A square spindle body needs a rear closure that also holds its cable receptacle. Datum: the seating face on the body, z = 0, outward positive.

- Body: 36 mm square, corners R5, bore 32.6 mm for the first 3.5 mm and 31.6 mm beyond. M2.5 threads at (±13.6, ±13.6); a 2.1 mm hole, 3 mm deep, at (15.7, 9.5) for clocking.
- Receptacle: M16 x 1 shell with a flat 7.4 mm from the axis on the +y side, fitted from inside. Its 20.5 mm collar clamps against the inner face through a 0.5 mm earth tag; a 20.5 mm round nut clamps outside.
- The tag's bent end lies up to 12.85 mm from the axis and reaches 6 mm inward.
- The receptacle must not turn when the cable's nut is tightened by hand.
- The earth path runs through the inner face.
- No screw head may stand out.
- Yearly need: 1,500.

It is a small plate with features on both faces, so it is milled from 6061. It is anodised to match the body, with the earth tag's seat masked, since the oxide would insulate it.

The outline repeats the body's. A 32.57 mm pilot ring, 3 mm long, centres it. The ring is bored to 28 mm, which leaves more than 1 mm beside the earth tag.

The panel hole is 16.2 mm with a flat at 7.5 mm. That flat meets the receptacle's and stops it turning, so the joint doesn't rely on the nut's friction.

Thickness follows from the clocking pin. Its blind hole is 4 mm deep and the drill's point takes another 0.6, so 5.5 mm leaves 0.9 mm of skin and no mark outside. Four countersinks, 5.6 mm across, bring the M2.5 heads level with the surface and keep more than 1 mm to the edge.

The part in FreeCAD (millimetres):

```python
"""Rear cap."""

import FreeCAD as App
import Part
from FreeCAD import Vector

PLAY = 0.03  # off the shaft, in pilots and running fits
LEAD = 0.3  # lead-in chamfer
SEAM = 0.2
CLEAR = {2: 2.2, 2.5: 2.7, 3: 3.4}
SUNK_HEAD = 2.24  # ISO 10642 head, in diameters
DOWEL = 2
DOWEL_L = 6
DOWEL_OUT = 2
BODY, BODY_R = 36, 5
CAP_T = 5.5
PILOT, PILOT_L = 32.6, 3  # the body's bore, and the length of the ring that centres the cap in it
CORNER = 13.6  # screws in the body's corners
CORNERS = [(x * CORNER, y * CORNER) for x, y in ((1, 1), (-1, 1), (-1, -1), (1, -1))]
KEY_AT = (15.7, 9.5)  # dowel that keeps the flats flush
CAP_RING = 28
SOCKET_D = 16
SOCKET_FLAT = 7.4
SOCKET_PLAY = 0.2


def blind_hole(d, depth):
    """Solid of a hole that goes down from z = 0 and ends in the drill's point."""
    point = 0.3 * d
    hole = Part.makeCylinder(d / 2, depth, Vector(0, 0, -depth))
    return hole.fuse(Part.makeCone(0, d / 2, point, Vector(0, 0, -depth - point)))


def socket_hole():
    """The receptacle's panel hole; its flat keeps the receptacle from turning."""
    r = (SOCKET_D + SOCKET_PLAY) / 2
    flat = SOCKET_FLAT + SOCKET_PLAY / 2
    hole = Part.makeCylinder(r, CAP_T)
    return hole.common(Part.makeBox(2 * r + 2, r + 1 + flat, CAP_T, Vector(-r - 1, -r - 1, 0)))


cap = Part.makeBox(BODY, BODY, CAP_T, Vector(-BODY / 2, -BODY / 2, 0))
cap = cap.makeFillet(BODY_R, [e for e in cap.Edges if abs(e.CenterOfMass.z - CAP_T / 2) < 1e-4])
cap = cap.makeChamfer(SEAM, [e for e in cap.Edges if abs(e.CenterOfMass.z - CAP_T / 2) > 1])

ring = Part.makeCylinder((PILOT - PLAY) / 2, PILOT_L, Vector(0, 0, -PILOT_L))
ring = ring.makeChamfer(LEAD, [e for e in ring.Edges if abs(e.CenterOfMass.z + PILOT_L) < 1e-4])
ring = ring.cut(Part.makeCylinder(CAP_RING / 2, PILOT_L, Vector(0, 0, -PILOT_L)))
cap = cap.fuse(ring).removeSplitter()

cap = cap.cut(socket_hole())

screw_r = CLEAR[2.5] / 2
head_r = SUNK_HEAD * 2.5 / 2
sink = head_r - screw_r  # 90 degree countersink
for x, y in CORNERS:
    cap = cap.cut(Part.makeCylinder(screw_r, CAP_T + 2, Vector(x, y, -1)))
    cap = cap.cut(Part.makeCone(screw_r, head_r, sink, Vector(x, y, CAP_T - sink)))

key = blind_hole(DOWEL, DOWEL_L - DOWEL_OUT)
key.Placement = App.Placement(Vector(*KEY_AT, 0), App.Rotation(Vector(1, 0, 0), 180))
cap = cap.cut(key)

result = cap.removeSplitter()
Part.show(result)
```
